Users change collets by hand, and need a tool to screw them into the chuck and out again. It travels loose in the chuck's box, so 800 a year.

The collet's face is about 24 mm across and has three radial slits, 120° apart and at least 1.8 mm wide, open to the front. Its bore may be as large as 15 mm, so the slits can be relied on only outside that. While the collet goes home, its face stands about 2 mm ahead of the hardened rim round it. Allow for 3 N m of hand torque. Hands and slits will be oily, and the tool will be dropped.

The key is a round grip with three blades on its end. I turn it from 42CrMo4 bar, 26 mm in diameter, and mill away three sectors to leave the blades, so grip and blades are one piece. It is then hardened against wear and knocks, and blackened.

The blades are 1.6 mm thick, which leaves 0.2 mm in the narrowest slit, and 4 mm high, twice what the collet's face offers. They run out to the full 26 mm, so they cover the whole face beyond a 15 mm bore.

At 3 N m, each blade takes 3 / (3 × 0.00975) = 103 N at the middle of the usable slit, 3 mm above its root. The root is 10.25 x 1.6 mm, so bending gives 103 × 3 / 4.37 = 71 MPa, which is light for this steel. The grip is 26 mm long. A 5.5 mm hole, 10 mm deep, runs down the middle from the blades' end.

A plain grip is too slippery for oily hands. 3 N m takes 3 / 0.013 = 231 N of friction round it, but fingers that press with 200 N in all, at a friction of 0.2, give 40 N, or 0.5 N m. So a 6.5 mm cross hole, drilled before hardening, runs right through the grip's axis, 9 mm from the plain end, and takes a 6 mm steel bar, 80 mm long. Two hands then reach 3 N m with 38 N at each end of the bar. The bar is a piece of its own, and I ask the kit's designer to add it to the box.

CAD program (build123d, mm):

```python
"""Collet key. Its three blades enter the collet's slits, to screw it in by hand."""

import math
from build123d import *

EDGE = 0.5  # chamfer of the grip's plain end
DRILL_ANGLE = 118
KEY_D, KEY_HEIGHT, BLADE_HEIGHT, BLADE_WIDTH, BLADES = 26, 26, 4, 1.6, 3
KEY_HOLE_D = 5.5
KEY_HOLE_DEPTH = 10
BAR_HOLE_D, BAR_HOLE_Z = 6.5, 9  # cross hole for a 6 mm bar, from the plain end


def half_section(*points):
    """The half section of a round piece, from its corners as (diameter, height)."""
    with BuildSketch(Plane.XZ) as section:
        with BuildLine():
            Polyline(*[(d / 2, z) for d, z in points], close=True)
        make_face()
    return section.sketch


def point_length(d):
    """How far a drill's point reaches beyond its full diameter."""
    return d / 2 / math.tan(math.radians(DRILL_ANGLE / 2))


def hole(*steps, mouth=0):
    """A drilled hole that goes down from z = 0 in steps of (diameter, depth), with a chamfer at its mouth."""
    first, (last, end) = steps[0][0], steps[-1]
    corners, top = [(0, 0), (first + 2 * mouth, 0)], mouth
    for d, depth in steps:
        corners += [(d, -top), (d, -depth)]
        top = depth
    with BuildPart() as tool:
        revolve(half_section(*dict.fromkeys(corners), (0, -end - point_length(last))), Axis.Z)
    return tool.part


with BuildPart() as key:
    Cylinder(KEY_D / 2, KEY_HEIGHT, align=(Align.CENTER, Align.CENTER, Align.MIN))
    chamfer(key.edges().sort_by(Axis.Z)[0], EDGE)
    with BuildSketch(Plane.XY.offset(KEY_HEIGHT)):
        with PolarLocations(KEY_D / 2, BLADES):
            Rectangle(KEY_D, BLADE_WIDTH)
        Circle(KEY_D / 2, mode=Mode.INTERSECT)
    extrude(amount=BLADE_HEIGHT)
    with Locations((0, 0, KEY_HEIGHT + BLADE_HEIGHT)):
        add(hole((KEY_HOLE_D, KEY_HOLE_DEPTH)), mode=Mode.SUBTRACT)
    # Cross hole, right through the grip
    with Locations(Pos(0, 0, BAR_HOLE_Z) * Rot(90, 0, 0)):
        Cylinder(BAR_HOLE_D / 2, 2 * KEY_D, mode=Mode.SUBTRACT)

result = key.part
```
